Needed: the hollow column between a robot hand's wrist coupling and its mounting foot, ten a year. Heights count from the foot's underside; angles from the cable connector's side.

- Foot: seating face at height 7, Ø86 outside, with a Ø60.96 spigot up to height 11. It has four M4 threads on a 78 mm circle at 45° and a Ø4 dowel at 180°. The cap heads are Ø7 and must be reached from outside.
- Screw heads on the foot, up to 30 mm from the axis, stand inside.
- Coupling: Ø44 face at height 70 with a Ø19.96 spigot 2.5 mm long. Three M4 screws on a 29 mm circle, at -30°, 90° and 210°, reach 6 mm below that face.
- Connector: flat back 28 mm high, centred at height 26. Two M3 screws, 20 mm apart vertically, reach 3.5 mm past its back.
- One spare M3 earthing point on top.
- Bending 10 N m; dry room.

The foot's spigot sets the bore at Ø61. Outside, the M4 heads on the 78 mm circle come in to a radius of 35.5 mm, so the Ø69 column clears them by 1 mm. The 4 mm wall is far stronger than needed: 10 N m gives under 1 MPa. It earns its thickness at the connector, where a flat 0.6 mm deep still leaves 3.4 mm for the M3 threads.

The piece is turned from 6061 bar and hollowed from below, which leaves a 6.5 mm roof. That gives the coupling's M4 screws 1.5 diameters of thread, and a Ø20 hole in it takes the spigot. The bottom flange is 4 mm thick, with four clearance holes and one dowel hole. The connector's flat starts 0.5 mm above that flange. The earthing thread sits 26.5 mm from the axis, outside the Ø44 coupling face.

The model, in build123d:

```python
"""Forearm."""

from functools import cache
from math import cos, radians, sin, sqrt, tan
from build123d import *

WRIST_Z = 112  # wrist centre above the floor
LEAD = 0.3  # lead-in chamfer
CLEARANCE = {1.6: 1.8, 2: 2.2, 2.5: 2.7, 3: 3.4, 4: 4.5, 6: 6.6}
DRILL_POINT = 140
PLAY = 0.03  # on a hole that slips over a pin or shaft
ADAPTER_SPIGOT = 20
ARM_TOP, ARM_D, ARM_BORE, ARM_ROOF, ARM_EDGE, ARM_TURN = -42, 69, 61, 6.5, 2.5, 60
ADAPTER_SCREWS = [(14.5 * cos(radians(a)), 14.5 * sin(radians(a))) for a in (30, 150, 270)]
EARTH_SCREW = (26.5 * cos(radians(-15 - ARM_TURN)), 26.5 * sin(radians(-15 - ARM_TURN)))  # a spare bonding point: 24 V needs no earth
ARM_HIGH = WRIST_Z + ARM_TOP
FOOT_D = 86
FOOT_LIP = 7
RIM_CIRCLE, RIM_DOWEL, RIM_THICK = 78, 4, 4
RIM_SCREWS = [(a * RIM_CIRCLE / 2 * sqrt(0.5), b * RIM_CIRCLE / 2 * sqrt(0.5)) for a in (-1, 1) for b in (-1, 1)]
RIM_PIN = (-RIM_CIRCLE / 2, 0)
BOX = (15, 30, 28)
BOX_Z = 26
BOX_FLAT = 0.6
BOX_SCREWS = (-10, 10)
UP, DOWN = (Align.CENTER, Align.CENTER, Align.MIN), (Align.CENTER, Align.CENTER, Align.MAX)


def level(z, up=True):
    """A plane across z that looks up or down, with x and y of the piece."""
    return lambda x, y: Location((x, y, z), (0 if up else 180, 0, 0))


def cheek(x):
    """A plane across x that looks outward, with y and z of the piece."""
    return lambda y, z: Location((x, y, z), (0, 90 if x > 0 else -90, 0))


def places(face, points):
    return Locations(*[face(*p) for p in points])


def hole(d, depth, lead=0.0, point=False):
    """A hole from each current location, with a lead-in and the drill's point if asked for."""
    Cylinder(d / 2, depth, align=DOWN, mode=Mode.SUBTRACT)
    if lead:
        Cone(d / 2, d / 2 + lead, lead, align=DOWN, mode=Mode.SUBTRACT)
    if point:
        with Locations((0, 0, -depth)):
            Cone(0, d / 2, d / 2 / tan(radians(DRILL_POINT / 2)), align=DOWN, mode=Mode.SUBTRACT)


ARM_SCREWS = [(x * cos(radians(ARM_TURN)) + y * sin(radians(ARM_TURN)), y * cos(radians(ARM_TURN)) - x * sin(radians(ARM_TURN))) for x, y in ADAPTER_SCREWS]
BOX_X, BOX_FLAT_ENDS = ARM_D / 2 - BOX_FLAT, [BOX_Z + s * (BOX[2] / 2 + 0.5) for s in (-1, 1)]
RIM_FACE = FOOT_LIP + RIM_THICK


@cache
def make_forearm():
    """From the floor, with x toward the base connector."""
    with BuildPart() as part:
        with Locations((0, 0, FOOT_LIP)):
            Cylinder(ARM_D / 2, ARM_HIGH - FOOT_LIP, align=UP)
        fillet(part.edges().sort_by(Axis.Z)[-1], ARM_EDGE)
        with Locations((0, 0, FOOT_LIP)):
            Cylinder(FOOT_D / 2, RIM_THICK, align=UP)
        with places(level(FOOT_LIP, False), [(0, 0)]):
            hole(ARM_BORE, ARM_HIGH - ARM_ROOF - FOOT_LIP, 0.5)
        with places(level(ARM_HIGH), [(0, 0)]):
            hole(ADAPTER_SPIGOT, ARM_ROOF, LEAD)
        with places(level(ARM_HIGH), ARM_SCREWS):
            hole(4, ARM_ROOF)
        with places(level(ARM_HIGH), [EARTH_SCREW]):
            hole(3, ARM_ROOF)
        with places(level(RIM_FACE), RIM_SCREWS):
            hole(CLEARANCE[4], RIM_THICK)
        with places(level(RIM_FACE), [RIM_PIN]):
            hole(RIM_DOWEL + PLAY, RIM_THICK)
        with Locations((BOX_X, 0, BOX_Z)):
            Box(2, BOX[1], BOX_FLAT_ENDS[1] - BOX_FLAT_ENDS[0], align=(Align.MIN, Align.CENTER, Align.CENTER), mode=Mode.SUBTRACT)
        with places(cheek(BOX_X), [(0, BOX_Z + z) for z in BOX_SCREWS]):
            hole(3, 4)
    return part.part


result = make_forearm()
```
